In a small outrunner motor, twelve magnets sit inside a ring that carries their flux from pole to pole and holds them against spinning out. We need 200,000 rings a year. Distances run down from the shoulder of the aluminium cap above.

- Cap: a 16.42 mm spigot, 1.2 mm long, then a 16.36 mm pilot for another 1.3 mm. The ring seats against the shoulder, which is 18 mm across. Pockets in spigot and pilot take the magnets' upper ends.
- Magnets: backs on a 16.36 mm circle, glued, from 0.7 to 6.2 mm.
- A fixed rim, 18 mm across, starts at 6.9 mm and must not be touched.
- Each magnet sends about 9 µWb each way round the ring.
- Each magnet pushes outward with 7.7 N at full speed.
- Outside limit 20 mm. It works in open, sometimes damp air.

The flux settles both material and wall. Mild steel conducts it well, and a 0.8 mm wall over 6.7 mm of length works at 9/(0.8 × 6.7) = 1.7 T. A 0.6 mm wall would have to carry 2.2 T, more than the steel can take. The magnets' outward push is a small load for this wall.

The bore is 16.4 mm throughout. That makes it 0.02 mm tight on the spigot, and leaves 0.02 mm of glue a side on the pilot and behind the magnets. One plain bore does all three jobs.

A length of 6.7 mm covers the magnets and stops 0.2 mm short of the fixed rim. The outside is 18 mm, flush with the cap.

I turn and bore it from tube in one chucking, so that inside and outside run true, then nickel plate it against rust. Chamfers of 0.15 mm in the bore lead it onto the spigot; the outer edges have 0.1 mm.

The part in OpenSCAD (millimetres):

```openscad
// Rotor ring. Its lower end is at z = 0 and the end against the cap's shoulder at z = 6.7.
// RING_Z and RING_TOP are the heights of these ends above the motor's mounting face.

$fn = 96;

MOTOR_D = 18;
SEAM = 0.1;  // chamfer at the seams of the side wall
LEAD_IN = 0.15;  // chamfer of the seats
RING_Z = 4.6;
RING_TOP = 11.3;
RING_BORE = 16.4;

module ring() {
    h = RING_TOP - RING_Z;
    ro = MOTOR_D / 2;
    ri = RING_BORE / 2;
    rotate_extrude()
        polygon([
            [ri + LEAD_IN, 0],
            [ro - SEAM, 0],
            [ro, SEAM],
            [ro, h - SEAM],
            [ro - SEAM, h],
            [ri + LEAD_IN, h],
            [ri, h - LEAD_IN],
            [ri, LEAD_IN]
        ]);
}

ring();
```
